Two of these stand at the ends of a drone's drop-in battery, steer it onto its contacts and carry its 13 kg, about 64 N each at rest. Take the frame beam's inner face, the battery's centreline and the underside of the battery's flange as datums. The battery's end wall is 36 mm from the beam; on it an upright rail, 20 mm wide, reaches to 30.3 mm from the beam and runs 228 mm down. The flange overhangs to 25 mm from the beam. Four 4.2 mm thread-forming screws come through the beam, 14 mm either side of the centreline, 38 and 64 mm down. A spring catch needs a flat seat 17 mm from the beam, with two 3.5 mm screws on the centreline, 59.4 and 82.5 mm down. One shape must serve both ends, in rain and spray: 60,000 a year.

Weight, steering and the catch's seat all meet in one upright block, so I mould it in PA6-GF30 and core it out. It is 56 mm wide, 211 mm tall and 13 mm deep. Twenty-seven pockets from the back leave a 3 mm skin with ribs behind it, and the flange sits on the top edge.

Two lips stand 5 mm out from the skin and leave 20.6 mm for the 20 mm rail, so there is 0.3 mm on each side. Over their top 9 mm they flare by 1.7 mm a side, which lets the battery find its way.

Four 10 mm bosses bridge the 17 mm to the beam, with tapered holes for the screws. The mould's draft lets the top edge fall 1 degree toward the beam, so the flange bears on its battery side, 30 mm from the beam: 64 × 30 / 26 = 74 N of pull, shared by the two upper screws. Two 8 mm bosses on the centreline take the catch. The block is symmetrical, so turned half round it fits the other end.

CAD program (FreeCAD, mm):

```python
"""Battery guide. The beam's inner face is at x = 185, the battery's centreline at y = 0 and the underside of its flange at z = 644; z is up."""

import math
import FreeCAD as App
import Part
from FreeCAD import Vector

DRAFT = 1
BOTH = (1, -1)
PILOT = {2.2: 1.8, 2.9: 2.3, 3.5: 2.8, 4.2: 3.3}  # holes for thread-forming screws
SEAL_GAP = 1
BEAM_IN = 185
BATTERY_RIM = 648
CASE_TOP, CASE_WALL = BATTERY_RIM - SEAL_GAP, 3
GUIDE_X = 155
GUIDE_SCREWS = ((14, 606), (14, 580))
CATCH_X = GUIDE_X + 13
CATCH_SCREWS = ((0, 561.5), (0, 584.6))


def taper(a, b, draft=DRAFT):
    """How far a side leans in between a and b."""
    return abs(b - a) * math.tan(math.radians(draft))


def rect(x, y0, y1, z0, z1, r):
    """A closed wire at x, its corners rounded by r."""
    centres = [(y1 - r, z1 - r), (y0 + r, z1 - r), (y0 + r, z0 + r), (y1 - r, z0 + r)]
    corners = []
    for i, (y, z) in enumerate(centres):
        angles = [math.radians(90 * i + a) for a in (0, 45, 90)]
        corners.append([Vector(x, y + r * math.cos(a), z + r * math.sin(a)) for a in angles])
    edges = []
    for corner, following in zip(corners, corners[1:] + corners[:1]):
        edges.append(Part.Arc(*corner).toShape())
        edges.append(Part.LineSegment(corner[2], following[0]).toShape())
    return Part.Wire(edges)


def block(y0, y1, z0, z1, r, a, b):
    """A rounded block along x from a to b; it narrows toward b by the draft."""
    t = taper(a, b)
    return Part.makeLoft([rect(a, y0, y1, z0, z1, r),
                          rect(b, y0 + t, y1 - t, z0 + t, z1 - t, r - t)], True, True)


def inset(points, t):
    """The corners of a convex, anticlockwise outline in (y, z), its sides moved in by t."""
    moved = []
    for p, q, r in zip(points[-1:] + points[:-1], points, points[1:] + points[:1]):
        u = (q - p).normalize()
        v = (r - q).normalize()
        moved.append(q + (v - u) * (t / u.cross(v).x))
    return moved


def pin(d, y, z, a, b, draft=DRAFT):
    """A round pin along x from a to b; it narrows toward b by the draft."""
    return Part.makeCone(d / 2, d / 2 - taper(a, b, draft), abs(b - a),
                         Vector(a, y, z), Vector(1 if b > a else -1, 0, 0))


bosses = [(s * y, z) for s in BOTH for y, z in GUIDE_SCREWS]

guide = block(-28, 28, 433, CASE_TOP - CASE_WALL, 3, GUIDE_X, CATCH_X)  # the case's flange sits on its top
guide = guide.cut([block(y0, y1, 435.5 + k * 23.1, 456.5 + k * 23.1, 1.5, CATCH_X, GUIDE_X + 3)
                   for k in range(9) for y0, y1 in ((-25.5, -15), (-13, 13), (15, 25.5))])

# lips that lead the battery's rail
foot = [Vector(GUIDE_X, y, z) for y, z in ((10.3, 436), (13.5, 436), (13.5, 641), (12, 641), (10.3, 632))]
tip = [p + Vector(-5, 0, 0) for p in inset(foot, taper(GUIDE_X, GUIDE_X - 5))]
lip = Part.makeLoft([Part.makePolygon(p + p[:1]) for p in (foot, tip)], True, True)
guide = guide.multiFuse([lip, lip.mirror(Vector(0, 0, 0), Vector(0, 1, 0))])

guide = guide.multiFuse([pin(10, y, z, GUIDE_X + 2, BEAM_IN) for y, z in bosses])
guide = guide.cut([pin(PILOT[4.2] + 0.2, y, z, BEAM_IN, GUIDE_X + 2.5, 0.55) for y, z in bosses])
guide = guide.multiFuse([pin(8, y, z, GUIDE_X + 2, CATCH_X) for y, z in CATCH_SCREWS])
guide = guide.cut([Part.makeCylinder(PILOT[3.5] / 2, CATCH_X - GUIDE_X - 2.5, Vector(GUIDE_X + 2.5, y, z), Vector(1, 0, 0))
                   for y, z in CATCH_SCREWS])

result = guide.removeSplitter()
Part.show(result)
```
